Two blocks, each 30 mm long, lie side by side with their grooves facing. Design the strip that is pushed in from the end and holds them together.

The datum is the plane where the blocks meet. Each groove has a 4.1 mm round core centred 2.3 mm from that plane, a 3 mm mouth and, in some blocks, a flat floor at 2.8 mm.

In two of its four places in the car, the strip is also a spacer. One end butts on a frame post, the other meets the blind end of the groove in the motor's housing, 29.6 mm away. That distance sets how deep the drive gears mesh, and pushing in the motor's plugs presses on the strip lengthwise.

Pupils fit and remove it with their fingers. 20,000 a year.

As a spacer the strip must be 29.6 mm long, and that also keeps it just inside two 30 mm blocks. Each side is a tongue with a 2.9 mm neck and a round-sided head, cut off at 2.7 mm to clear a flat floor. The two are mirror images, so there is no wrong way round.

If the whole 30 mm gripped, nobody could push it in by hand. The heads are 4.06 mm wide, which only guides in a 4.1 mm groove. Two pads on each side swell to 4.18 mm, each 3.5 mm long and 15 mm apart. That makes 7 mm of grip a side, spread so that the blocks cannot rock. The ends taper over 0.8 mm.

I choose acetal for its low friction and because it takes up little moisture, so the length that sets the gears stays true. A two-plate injection mould makes it without slides.

The part in build123d (millimetres):

```python
"""Connector 30."""

from functools import cache
from build123d import *

GRID = 15
GROOVE_D = 4.1  # takes the system's 4 mm axles; grooves are parallel, so that the pads grip alike all along
GROOVE_SINK = 2.3
GRIP = 0.08  # interference of the pads in a groove; the moulds for both are fitted to 0.03 on the first shots
STUD_D = GROOVE_D + GRIP
STUD_NECK = 2.9
STUD_H = 2.7
STRIP_SHORT = 0.4  # strips end inside their grooves
GRIP_L, RAIL_PLAY = 7, 0.04  # a tongue grips over this length in all, so that a thumb slides it home; the rest of it only guides
X = Vector(1, 0, 0)
Z = Vector(0, 0, 1)


def place(at, z=Z, x=X):
    return Plane(at, x_dir=x, z_dir=z).location


def level(z):
    return Plane.XY.offset(z)


def turned(*outline):
    """A body of revolution about z through points (radius, height)."""
    with BuildPart() as body:
        with BuildSketch(Plane.XZ):
            with BuildLine():
                Polyline(*outline, close=True)
            make_face()
        revolve(axis=Axis.Z)
    return body.part


@cache
def rail(length):
    """A tongue along x on z = 0, with a lead-in at each end and a gripping pad in the middle of each step of the grid."""
    r, end, pads = (GROOVE_D - RAIL_PLAY) / 2, length / 2, round(length / GRID)
    half = GRIP_L / pads / 2
    pad = ((r, -half - 0.3), (STUD_D / 2, -half), (STUD_D / 2, half), (r, half + 0.3))
    swells = [(radius, along + (k - (pads - 1) / 2) * GRID) for k in range(pads) for radius, along in pad]
    with BuildPart() as tongue:
        with BuildSketch():
            neck = Rectangle(length, STUD_NECK)
            chamfer(neck.vertices(), 0.3)
        extrude(amount=GROOVE_SINK)
        with Locations(place((0, 0, GROOVE_SINK), X, Z)):
            add(turned((0, -end), (r - 0.35, -end), (r, 0.8 - end), *swells, (r, end - 0.8), (r - 0.35, end), (0, end)))
        split(bisect_by=level(STUD_H), keep=Keep.BOTTOM)
    return tongue.part


length = 2 * GRID

with BuildPart() as strip:
    add(rail(length - STRIP_SHORT))
    mirror(about=Plane.XY)

result = strip.part
```
